Two driven wheels move a 24 kg indoor robot. Needed: the rim between axle and tyre, 40 a year.

Distances run along the axle from the face of a steel spacer (15.1 x 19) on which the rim bears; plus is outward.
- Axle: 12 mm seat, ending at +16, with a 4 x 4 x 12 key standing 1.5 proud. An M10 nut on a 20 mm washer clamps the rim with 10 kN.
- Tyre: solid polyurethane, 125 x 24, for a 105 rim, with an inner rib about 5.6 wide and 1 high at mid-width. It is pushed on from the inner side and must not creep sideways.
- The tread's middle belongs at -17, over the wheel bearings.
- The bearing housing stands inside the wheel: 54 diameter with its screw heads up to -15, then 35 diameter up to -1.9.
- Torque 3.5 N m at peak; wheel load up to 120 N.

The tread has to sit 17 mm inboard of the clamping face, with a housing in between. That makes the rim a dish: a 7 mm web from 0 to +7, and a 4 mm thick cylinder reaching back to -29. Its 97 mm inside clears the 54 mm housing easily.

I turn it from 6061-T6 bar. Tyre seat, dish and bore are cut in one chucking, so the tread runs true to the axle. The keyway is broached afterwards.

For the tyre there is a lead-in, 2.5 high and 4 long, at the inner edge, a 109 mm shoulder to stop against, and a groove 6 wide and 1 deep that catches the rib.

The hub is 24 mm across and 17 long and ends 1 mm beyond the axle's seat, so the nut clamps the hub and not the axle's step. On the spacer's ring of 104 mm², 10 kN gives 96 MPa, which the alloy bears. Six 20 mm holes lighten the web.

The part in FreeCAD (millimetres):

```python
"""Wheel rim. Dished, so that the tread stands between the bearings; z = 0 bears on the spacer"""

import FreeCAD as App
import Part
from FreeCAD import Vector

WHEEL_W = 24
RIM_D = 105
RIM_T = 4
RIM_WEB = 7
RIM_DISH = 29
RIM_HUB_D, RIM_HUB_L, RIM_HOLES, RIM_HOLE, RIM_HOLE_R = 24, 17, 6, 20, 31
RIM_SHOULDER, RIM_LEAD, RIM_GROOVE = (109, 3), (2.5, 4), (6, 1)  # the tyre goes up the lead-in to the shoulder, and its rib drops into the groove
AXLE_SEAT = 12
KEY_W = 4


def turned(*points):
    """Half of a section through the z axis, from (radius, z) points."""
    corners = [Vector(r, 0, z) for r, z in points]
    return Part.Face(Part.makePolygon(corners + corners[:1]))


def block(x, y, z):
    """A box between pairs of coordinates."""
    return Part.makeBox(abs(x[1] - x[0]), abs(y[1] - y[0]), abs(z[1] - z[0]), Vector(min(x), min(y), min(z)))


def about(size):
    return -size / 2, size / 2


RIM_STOP, RIM_MIDDLE, KEY_TOP = WHEEL_W - RIM_DISH, WHEEL_W / 2 - RIM_DISH, AXLE_SEAT / 2 + 1.8

rim, hub, bore, shoulder, (wide, deep) = RIM_D / 2, RIM_HUB_D / 2, AXLE_SEAT / 2, RIM_SHOULDER[0] / 2, RIM_GROOVE
section = turned((bore, 0.3), (bore + 0.3, 0), (rim - RIM_T, 0), (rim - RIM_T, -RIM_DISH), (rim - RIM_LEAD[0], -RIM_DISH), (rim, RIM_LEAD[1] - RIM_DISH),
                 (rim, RIM_MIDDLE - wide / 2), (rim - deep, RIM_MIDDLE - wide / 2), (rim - deep, RIM_MIDDLE + wide / 2), (rim, RIM_MIDDLE + wide / 2),
                 (rim, RIM_STOP), (shoulder, RIM_STOP), (shoulder, RIM_STOP + RIM_SHOULDER[1]), (rim - RIM_T, RIM_WEB), (hub, RIM_WEB),
                 (hub, RIM_HUB_L - 0.5), (hub - 0.5, RIM_HUB_L), (bore, RIM_HUB_L))
part = section.revolve(Vector(0, 0, 0), Vector(0, 0, 1), 360)

hole = Part.makeCylinder(RIM_HOLE / 2, RIM_WEB + 2, Vector(RIM_HOLE_R, 0, -1))
for i in range(RIM_HOLES):
    part = part.cut(hole.rotated(Vector(0, 0, 0), Vector(0, 0, 1), i * 360 / RIM_HOLES))
part = part.cut(block((0, KEY_TOP), about(KEY_W), (0, RIM_HUB_L)))

result = part.removeSplitter()
Part.show(result)
```
